The user of a hand mangle sets the pressure by turning a vertical screw under the rollers. This part is what the hand takes hold of. The datum is the screw's shoulder, on which the part sits.

- The screw ends in a spigot 12 mm in diameter and 24 mm long, with a 4 mm cross hole 12 mm above the shoulder.
- Turning takes about 7.5 Nm at full pressure.
- At full pressure the underside lands on a cast boss, 42 mm in diameter with a 19 mm bore, and so ends the travel. The beam around the boss lies 3 mm lower, and fingers must still fit above it.
- With the screw backed right out, a roller passes 81 mm above the datum.
- Wet hands, damp room.
- 400 a year.

Fingers need room above the beam at the very moment when the wheel is hardest to turn. So the grip ring stands 50 mm above the seat, on four arms that rise from the hub, which leaves about 42 mm under the knobs. The whole wheel is 67 mm high and clears the roller at 81 mm.

The ring has a 50 mm radius and a 13 mm section, with four 21 mm knobs that wet hands can push against. At 7.5 Nm that is 150 N, or 75 N on each of two opposite knobs. One knob carries a small peg.

This shape suits grey iron cast in sand, with draft on the arms and a hollow above them. The hub, about 36 mm across, covers the boss's 19 mm bore and makes a solid stop. After casting, only the seat, the 12 mm bore and the 4 mm cross hole are machined. Black paint keeps off rust.

The part in CadQuery (millimetres):

```python
"""Screw wheel."""

import cadquery as cq

DRAFT = 1.5
STOCK = 2  # on cast faces that are machined
MOUTH = 0.5
SPIGOT_D = 12
SPIGOT_L = 24
STAR_Z = 50
STAR_R = 50
STAR_RING = 13
STAR_KNOB = 21
STAR_HUB = 36
STAR_SPOKE = 13
STAR_PIN = 4


def turned(corners):
    """A solid about z from corners (r, z)."""
    return cq.Workplane("XZ").polyline(corners).close().revolve(360, (0, 0, 0), (0, 1, 0))


def star_dish():
    """The hollow above the screw wheel's spokes."""
    return turned([(0, SPIGOT_L + 4), (STAR_HUB / 2 - 5, SPIGOT_L + 4), (STAR_R - 12, STAR_Z), (STAR_R - 13, STAR_Z + 25), (0, STAR_Z + 25)])


def star_casting():
    hub = turned([(0, -STOCK), (STAR_HUB / 2 - 0.5, -STOCK), (STAR_HUB / 2 + 1, STAR_Z), (0, STAR_Z)])
    top = cq.Workplane("XY", origin=(0, 0, STAR_Z))
    ribs = (
        top.rect(2 * STAR_R, STAR_SPOKE).extrude(-STAR_Z, taper=DRAFT)
        .union(top.rect(STAR_SPOKE, 2 * STAR_R).extrude(-STAR_Z, taper=DRAFT))
        .intersect(turned([(0, 16), (STAR_HUB / 2 - 2, 16), (STAR_R + 2, STAR_Z - 4), (STAR_R + 2, STAR_Z), (0, STAR_Z)]))
    )
    ring = (
        cq.Workplane("XZ")
        .moveTo(STAR_R, STAR_Z)
        .circle(STAR_RING / 2)
        .revolve(360, (0, 0, 0), (0, 1, 0))
        .rotate((0, 0, 0), (0, 0, 1), 45)
    )
    knobs = top.polarArray(STAR_R, 0, 360, 4).sphere(STAR_KNOB / 2)
    handle = turned([(0, 0), (4.5, 0), (3.5, 7), (2, 9), (0, 9)]).translate((STAR_R, 0, STAR_Z + 8))
    return hub.union(ribs).cut(star_dish()).union(ring).union(knobs).union(handle)


pin_hole = (
    cq.Workplane(cq.Plane(origin=(0, 0, SPIGOT_L / 2), xDir=(0, 0, 1), normal=(1, 1, 0)))
    .circle(STAR_PIN / 2)
    .extrude(STAR_HUB, both=True)
)

result = (
    star_casting()
    .cut(cq.Workplane("XY").circle(STAR_HUB).extrude(-5))
    .cut(cq.Workplane("XY").circle(SPIGOT_D / 2).extrude(STAR_Z, both=True))
    .faces("<Z")
    .edges(cq.selectors.RadiusNthSelector(0))
    .chamfer(MOUTH)
    .cut(pin_hole)
)
```
